Four wheels on each pool cleaner have a round recess whose screws should be hidden, yet stay within a dealer's reach: 120,000 covers a year. With the recess floor as datum, the recess is 52.6 mm across and 4 mm deep, and the floor is 2 mm thick. Three slots pass through it at 90°, 210° and 330°, from 21.8 to 24.5 mm radius and 12 mm wide. Between them, at 19.5 mm radius, sit three screw heads 5.5 mm across and 2.4 mm high. At the slots, 9 mm are free behind the floor, and the cover may stand 7 mm proud of it. Pool water reaches both faces, so only knocks load it.

The slots invite snap hooks, so the cover needs no screws of its own. It is 52 mm across, stands 6 mm above the floor and is slightly domed, with its underside clear of the screw heads.

Three hooks 10 mm wide pass through the slots and catch 0.5 mm behind the floor. Each is only about 5 mm long and 1.1 mm thick, so snapping in strains it by 1.5 x 1.1 x 0.5 / 5.1² = 3%. Polypropylene takes that repeatedly; a stiffer plastic such as ABS would be near its limit.

The barbs would normally need slides. Instead, a notch in the cover lies over each hook, and steel from the outer mould half reaches through it to form the barb. The notch walls lean 3° so that the steel shuts without scraping. The gate sits on a flat sunk 0.3 mm into the skirt, where its stub can't touch the recess.

CAD program (CadQuery, mm):

```python
"""Hub cap. z points outward along the wheel's axis; the recess floor lies at z = 171 and its back at WHEEL_OUT."""

from math import asin, cos, radians, sin, tan
import cadquery as cq

DRAFT, SHUT_OFF = 0.7, 3  # the second on edges along which the mould's halves shut on each other
WHEEL_OUT = 169
CAP_R = 26
CAP_TOP = 177
CAP_HOOK_R = 24.4
CAP_HOOK_W = 11
CAP_FLAT = CAP_R - 0.3  # sinks the cap's gate
SIDE = "XZ"  # for profiles: x is the radius, y the height along the wheel's axis


def taper(length, draft=DRAFT):
    return abs(length) * tan(radians(draft))


def prism(x, y, length, width, z0, z1, draft):
    """An oblong drawn from z0 to z1; draft narrows it toward z1."""
    inset = taper(z1 - z0, draft)
    return (
        cq.Workplane("XY", origin=(x, y, z0))
        .rect(length, width)
        .workplane(offset=z1 - z0)
        .rect(length - 2 * inset, width - 2 * inset)
        .loft(ruled=True)
    )


def turned(points):
    """A profile (radius, height) revolved about the wheel's axis."""
    return cq.Workplane(SIDE).polyline(points).close().revolve(360, (0, 0, 0), (0, 1, 0))


def around(shape, count, start=0):
    copies = cq.Workplane("XY")
    for k in range(count):
        copies.add(shape.rotate((0, 0, 0), (0, 0, 1), start + 360 * k / count))
    return copies


def notch_back(z):
    """A point on the inner face of the cap's notches."""
    return CAP_HOOK_R - 0.15 - taper(z - WHEEL_OUT + 0.3, SHUT_OFF), z


def cap_notches():
    low, high = WHEEL_OUT - 0.3, CAP_TOP + 1
    notch = turned([
        notch_back(low),
        (CAP_R + 1, low),
        (CAP_R + 1 + taper(high - low, SHUT_OFF), high),
        notch_back(high),
    ])
    return around(notch.intersect(prism(30, 0, 40, CAP_HOOK_W + 2, high, low, SHUT_OFF)), 3, 90)


def make_hub_cap():
    """Three hooks snap under the wheel face; the notches over them let the mould's steel through."""
    r, floor = CAP_HOOK_R, WHEEL_OUT + 2
    hook = turned([
        (r - 1.15, WHEEL_OUT - 2.6),
        (r - 0.3, WHEEL_OUT - 2.6),
        (r + 0.6, WHEEL_OUT - 0.5),
        (r + 0.6, WHEEL_OUT - 0.05),
        (r - 0.1, WHEEL_OUT - 0.05),
        notch_back(CAP_TOP - 2.5),
        (r - 1.5, CAP_TOP - 2.5),
    ]).intersect(prism(30, 0, 40, CAP_HOOK_W - 1, WHEEL_OUT - 3, CAP_TOP, -DRAFT))

    # the domed top is level at the axis and drops 1.8 to the rim
    rim, drop = CAP_R - 0.1, 1.8
    dome_r = (rim**2 + drop**2) / (2 * drop)
    half = asin(rim / dome_r) / 2
    return (
        cq.Workplane(SIDE)
        .moveTo(0, CAP_TOP)
        .threePointArc((dome_r * sin(half), CAP_TOP - dome_r * (1 - cos(half))), (rim, CAP_TOP - drop))
        .lineTo(CAP_R, floor)
        .lineTo(CAP_R - 1.5, floor)
        .lineTo(CAP_R - 1.6, CAP_TOP - 3.3)
        .lineTo(22, CAP_TOP - 3.1)
        .lineTo(14, CAP_TOP - 2.3)
        .lineTo(0, CAP_TOP - 2)
        .close()
        .revolve(360, (0, 0, 0), (0, 1, 0))
        .cut(cap_notches())
        .cut(prism(0, -CAP_FLAT - 1, 12, 2, floor, CAP_TOP, -1))
        .union(around(hook, 3, 90))
    )


result = make_hub_cap()
```
